A belt drive at the end of a robot's beam needs a cap that keeps fingers and hair out.

Datum: the screw's axis at the beam's end face; x up, y toward the front, z outward (a left-handed frame).

The beam's end is 84 high (x ±42) from y -80 to 15. Its front cover continues at x ±37 to y 29. The cap should carry on this outline and stand out 35 mm at most.

Inside, pulleys up to 22 in diameter turn about (0, 0) and (0, -54), with the belt between them. The screw's end reaches z 24. A 14 mm knob on the second axis ends at z 30, and must stay reachable with a screwdriver while the cap is on. Two spacers end at z 23, at (27, 5) and (-27, -60), each with an M3 thread.

It sees knocks by hand, 5 to 40 °C, and no load from the drive. It comes off when the belt is tensioned. The motor's slots then let the second axis shift up to 1.2 mm either way along y; the taut belt holds it close to y -54. Yearly need: 500.

Rounded on all sides, hollow, and with seats inside: that is a moulding. ABS takes knocks and looks finished from the mould. At 500 a year the mould must stay simple, so every hole and post points along the draw, and no slides are needed.

The wall is 2 mm. The cap starts on the beam's outline and stands out 30 mm with 1° of draft, which narrows it by 0.5 mm a side. Its end wall begins at z 28, 4 mm beyond the screw's end.

Two 10 mm posts reach inward to the spacers at z 23. The screws sit in 6.2 mm recesses, on 2 mm of plastic, so their heads lie below the surface and the spacers take the clamping. The posts stay well clear of the pulleys.

A 16.4 mm hole leaves 1.2 mm round the knob, which ends flush with the cap. It can be turned by its slot, but doesn't catch a sleeve. With the belt taut it stands near the hole's middle. At the very end of the motor's slots it would touch the cap, so once the cap is back on, turn it with a screwdriver, power off, and see that it doesn't rub.

The part in CadQuery (millimetres):

```python
"""Y pulley cap. Here z points into the beam, so the cap lies at negative z; x and y are the brief's."""

import cadquery as cq

CAP_WALL = 2
DRAFT = 1
BEAM_HALF = 42
BEAM_FRONT = 15
BEAM_BACK = -80
BLOCK_TOP = 26
PLATE_T = 3
LONG_CENTRES = 54
CAP_L = 30
SPACER_L = 20
KNOB_D = 14
Y_COVER_HALF = 37
Y_COVER_T = 3
Y_FACE = BLOCK_TOP + Y_COVER_T
CLEARANCE = {3: 3.4, 4: 4.5, 5: 5.5, 6: 6.6}
Y_SPACERS = [(27, 5), (-27, -60)]


def mirrored(half):
    """The corners of a whole outline from those of its right half."""
    return half + [(-x, y) for x, y in reversed(half)]


def y_cap_skin(inset=0):
    points = mirrored([
        (Y_COVER_HALF - inset, Y_FACE - inset),
        (Y_COVER_HALF - inset, BEAM_FRONT - inset),
        (BEAM_HALF - inset, BEAM_FRONT - inset),
        (BEAM_HALF - inset, BEAM_BACK + inset),
    ])
    view = (
        cq.Sketch()
        .polygon([*points, points[0]])
        .vertices("not (<X or >X or >Y)")  # the two inner corners
        .fillet(1 + inset)
        .reset()
        .vertices("<X or >X or >Y")
        .fillet(3 - inset)
        .reset()
    )
    return (
        cq.Workplane("XY")
        .placeSketch(view)
        .extrude(-(CAP_L - inset), taper=DRAFT)
        .faces("<Z")
        .edges()
        .fillet(2.4 - inset)
    )


CAP_SEAT = -PLATE_T - SPACER_L


def screw_recess(at):
    return (
        cq.Workplane("XY", origin=(*at, CAP_SEAT - CAP_WALL))
        .circle(6.2 / 2)
        .extrude(-10, taper=-DRAFT)
    )


cap = y_cap_skin().cut(y_cap_skin(CAP_WALL))

floor = CAP_WALL - CAP_L
for x, y in Y_SPACERS:  # sunk seats for the screws
    seat = (
        cq.Workplane("XY", origin=(x, y, CAP_SEAT))
        .circle(10 / 2)
        .extrude(-(CAP_L + CAP_SEAT - 1), taper=-DRAFT)
    )
    foot = cq.selectors.BoxSelector(
        (x - 6, y - 6, floor - 0.1), (x + 6, y + 6, floor + 0.1), boundingbox=True
    )
    cap = cap.union(seat).edges(foot).fillet(0.6)
    cap = cap.cut(screw_recess((x, y)))
    cap = cap.cut(
        cq.Workplane("XY", origin=(x, y, CAP_SEAT - CAP_WALL - 1))
        .circle(CLEARANCE[3] / 2)
        .extrude(CAP_WALL + 2)
    )

# the knob's hole
cap = cap.cut(
    cq.Workplane("XY", origin=(0, -LONG_CENTRES, -CAP_L - 1))
    .circle((KNOB_D + 2.4) / 2)
    .extrude(CAP_WALL + 2)
)

result = cap
```
